This cover protects the brake and encoder on the end of a wheel-hub motor. Datum: the motor's end face, on its axis, distances outward.

- The motor is 86 mm across. Four M4 threads lie 14 mm before the end face, 10° either side of the connector's direction and of the opposite one.
- The brake is 56 mm across and 29 long; the encoder behind it is 44 across and reaches to 40 mm.
- Two fixed posts stand 70 mm from the end face. The cover must come off with the motor in place.
- It carries the motor's connector, pointing radially, 15 mm beyond the end face: M16 shank 13 mm long, 21 mm flange, nut 3 mm thick and 19 across flats.
- The connector is plugged and pulled by hand.

Needed: 48 a year, for dry halls.

A whole cup would have to slide about 60 mm to clear the encoder, and the posts leave little more than 20. So the cup is split along its axis. This half comes off sideways, and a plain half closes the other side.

It is printed in PA12 powder, which forms the half cup and the connector's seat in one piece without supports or a mould. The wall is 3 mm and the outside 92 mm. The skirt reaches 20 mm back over the motor, and the closed end stands 47 mm out, with 4 mm inside it beyond the encoder.

The connector needs flat faces on a round wall. A boss 26 mm across and 7 mm thick gives one outside and one inside. Of the 13 mm shank, 3 mm is left past the nut. The hole is 17 mm, 1 mm over the shank. Two small flats under the M4 heads do the same for the screws.

The model, in CadQuery:

```python
"""Drive cover: the half with the connector, which points to +x. The motor's end face is at z = -153, and outward is -z."""

import cadquery as cq

SIGNS = (-1, 1)
CLEAR = {3: 3.4, 4: 4.5, 5: 5.5, 6: 6.6, 8: 9, 20: 21}  # clearance holes, by thread
PRINT_GAP = 0.5

MOTOR_D = 86
COVER_END, COVER_SKIRT, COVER_WALL, COVER_SCREW_Z = -200, -133, 3, -139  # in two halves, which come off along +x and -x with the motor in place
COVER_D = MOTOR_D + 2 * COVER_WALL
DRIVE_SOCKET = (48, 0, -168)
SOCKET_SEAT = (26, 7)
SOCKET_SHANK = (16, 13)


def at_cover_screws(d, depth):
    """Cylinders at the cover's screws, from the screw heads' seats inward."""
    cylinder = (
        cq.Workplane("YZ", origin=(COVER_D / 2, 0, COVER_SCREW_Z))
        .circle(d / 2)
        .extrude(-depth)
    )
    first, second = [cylinder.rotate((0, 0, 0), (0, 0, 1), j * 10) for j in SIGNS]
    return first.union(second)


def make_drive_lid():
    """Half of the cup over brake and encoder; its skirt is screwed to the motor's housing."""
    height = COVER_SKIRT - COVER_END
    bore = (
        cq.Workplane("XY", origin=(0, 0, COVER_END + COVER_WALL))
        .circle(MOTOR_D / 2)
        .extrude(height - COVER_WALL)
    )
    other_half = cq.Workplane("XY", origin=(-COVER_D, 0, COVER_END)).box(
        COVER_D, 2 * COVER_D, height, centered=(False, True, False)
    )
    return (
        cq.Workplane("XY", origin=(0, 0, COVER_END))
        .circle(COVER_D / 2)
        .extrude(height)
        .faces("<Z")
        .edges()
        .fillet(COVER_WALL)
        .union(at_cover_screws(9, COVER_WALL))
        .cut(bore)
        .cut(other_half)
        .cut(at_cover_screws(CLEAR[4], 2 * COVER_WALL))
    )


socket = cq.Workplane("YZ", origin=DRIVE_SOCKET)
seat = socket.circle(SOCKET_SEAT[0] / 2).extrude(-SOCKET_SEAT[1])
shank = socket.circle(SOCKET_SHANK[0] / 2 + PRINT_GAP).extrude(-SOCKET_SEAT[1])

result = make_drive_lid().union(seat).cut(shank)
```
